Battery current of up to 345 A at 52 V has to cross a hollow aluminium beam in a drone, from a connector on one face to a circuit board behind the other. The connector offers an M6 stud 9 mm long. The board's terminal has a flat flange 78 mm away and is held by an M6 screw that enters 9.5 mm. Plus and minus run side by side, 28 mm apart, through a window of 52 × 26 mm in the beam. The air is damp and carries fertiliser dust. Each aircraft has two, so 60,000 are made a year.

A cable with lugs would add two crimped joints and move about inside a metal beam. A solid copper post stands by itself and keeps its distance from the window's edge.

I saw it from hexagon bar, 12 mm across flats and 78 mm long. The hexagon lets a spanner turn it onto the stud, and hold it while the board's screw is tightened. Both ends are drilled 16 mm deep and tapped M6 for 12 mm, which suits stud and screw alike.

The bar's area is 125 mm², so its resistance is 0.0172 × 0.078 / 125 = 11 µΩ, and 345 A makes only 1.3 W. Beside the threads 96 mm² remain, at 3.6 A/mm². At least 5 mm of air is left to the sides of the window. The copper is left bare, so the contact faces have to be checked for tarnish.

CAD program (CadQuery, mm):

```python
"""Bus post."""

import math
import cadquery as cq

PITCH = {2: 0.4, 3: 0.5, 4: 0.7, 5: 0.8, 6: 1, 8: 1.25, 10: 1.5, 18: 1}  # ISO 261; M18 is fine
FRAME_W = 70
POWER_BOARD_X = 45
POST_D = 12
TERMINAL_FLANGE = (22, 2)


def drill(d, depth, tap):
    """Drilled holes with their points; threads stand at the major diameter."""
    r = (d - PITCH[d]) / 2
    return (
        cq.Workplane("XZ")
        .polyline([(0, -0.5), (d / 2, -0.5), (d / 2, tap), (r, tap), (r, depth), (0, depth + 0.6 * r)])
        .close()
        .revolve(360, (0, 0), (0, 1))
    )


POST_LENGTH = POWER_BOARD_X + FRAME_W / 2 - TERMINAL_FLANGE[1]

post_hole = drill(6, 16, 12)  # tap: depth of the thread, whose size is d

post = (
    cq.Workplane("XY")
    .polygon(6, 2 * POST_D / math.sqrt(3))
    .extrude(POST_LENGTH)
    .cut(post_hole)
    .cut(post_hole.mirror("XY", (0, 0, POST_LENGTH / 2)))
)

result = post
```
